One shaft takes the lift's torque from a hollow-shaft gearbox to a chain sprocket. Zero is the middle of the chain, plus toward the outer bearing.

- Gearbox hub: bore 28 mm, from -154 to -34 mm, keyway 8 mm.
- Sprocket: bore 30 mm, hub from -15.3 to 34.7 mm, keyway 8 mm.
- Loose spacer: from 34.7 to 84.1 mm.
- Bearing's inner ring: bore 30 mm, from 84.1 to 122.2 mm.

None of these may wander along the shaft. The two chain strands pull down with up to 3.6 kN together in work, and with 7.4 kN if the carriage jams and the torque peaks at 380 N m. Fitters must be able to draw the shaft on site. The yearly number is 60.

Two bores of 28 and 30 mm call for a stepped shaft, and the gap between gearbox and sprocket is the natural place for a collar. Mine is 38 mm across and fills it from -34 to -15.3 mm, so both hubs seat on it. An M10 thread in each end pulls a washer against the outermost hub or ring. The shaft stops 1 mm short at both ends, so the washers clamp the parts and not the shaft.

The weakest place in torsion is the keyed 28 mm end: 380 N m over 3,980 mm³ is about 95 MPa, which C45 carries without heat treatment. Bending under the sprocket in a jam is 7.4 kN × 94 × 100 / 194 = 359 N m, or 157 MPa in the keyed 30 mm, which C45 takes too.

It is turned from bar, 0.02 mm under each bore so that it draws by hand. The milled keyways are 80 and 45 mm long and 4 mm deep; the shorter one just fits inside the sprocket's hub.

The model, in CadQuery:

```python
"""Lift shaft."""

import cadquery as cq

PITCH = 1.5  # M10
LEAD = 0.5  # lead-in chamfer
WORM_X, WORM_HUB_L, WORM_BORE = -94, 120, 28
ROLLER_ROW = 9.73  # ISO 606, 12B-2
SPROCKET_TOOTH, SPROCKET_BORE = 11.1, 30
SPROCKET_FACE = ROLLER_ROW + SPROCKET_TOOTH / 2
PILLOW_X, PILLOW_INNER_L, PILLOW_SHORT = 100, 38.1, 15.9  # UCP206
SHAFT_START = WORM_X - WORM_HUB_L / 2 + 1  # places along the shaft, which lies on z here
SHAFT_COLLAR = (WORM_X + WORM_HUB_L / 2, -SPROCKET_FACE)
SHAFT_END = PILLOW_X - PILLOW_SHORT + PILLOW_INNER_L - 1
COLLAR_D = 38
KEY_W = 8
KEY_SUNK = 4
SHAFT_KEYS = [(WORM_X, 80, WORM_BORE), (12, 45, SPROCKET_BORE)]  # middle, length, shaft


def turned(points):
    """A solid turned about z from (radius, z) points."""
    return cq.Workplane("XZ").polyline(points).close().revolve(360, (0, 0, 0), (0, 1, 0))


def blind_thread(size, depth):
    """A thread of that depth, over a tap hole that ends in the drill's point."""
    drill = size - PITCH
    drilled = depth + 3 * PITCH
    return turned([
        (0, 0),
        (size / 2, 0),
        (size / 2, -depth),
        (drill / 2, -depth),
        (drill / 2, -drilled),
        (0, -drilled - 0.3 * drill),
    ])


thin, thick = (WORM_BORE - 0.02) / 2, (SPROCKET_BORE - 0.02) / 2
collar = COLLAR_D / 2

shaft = turned([
    (0, SHAFT_START),
    (thin - 1, SHAFT_START),
    (thin, SHAFT_START + 1),
    (thin, SHAFT_COLLAR[0]),
    (collar - LEAD, SHAFT_COLLAR[0]),
    (collar, SHAFT_COLLAR[0] + LEAD),
    (collar, SHAFT_COLLAR[1] - LEAD),
    (collar - LEAD, SHAFT_COLLAR[1]),
    (thick, SHAFT_COLLAR[1]),
    (thick, SHAFT_END - 1),
    (thick - 1, SHAFT_END),
    (0, SHAFT_END),
])

for middle, long, d in SHAFT_KEYS:
    seat = cq.Plane(origin=(0, d / 2 - KEY_SUNK, middle), xDir=(0, 0, 1), normal=(0, 1, 0))
    shaft = shaft.cut(cq.Workplane(seat).slot2D(long, KEY_W).extrude(KEY_SUNK))

thread = blind_thread(10, 23)
shaft = shaft.cut(thread.translate((0, 0, SHAFT_END)))
shaft = shaft.cut(thread.rotate((0, 0, 0), (1, 0, 0), 180).translate((0, 0, SHAFT_START)))

result = shaft
```
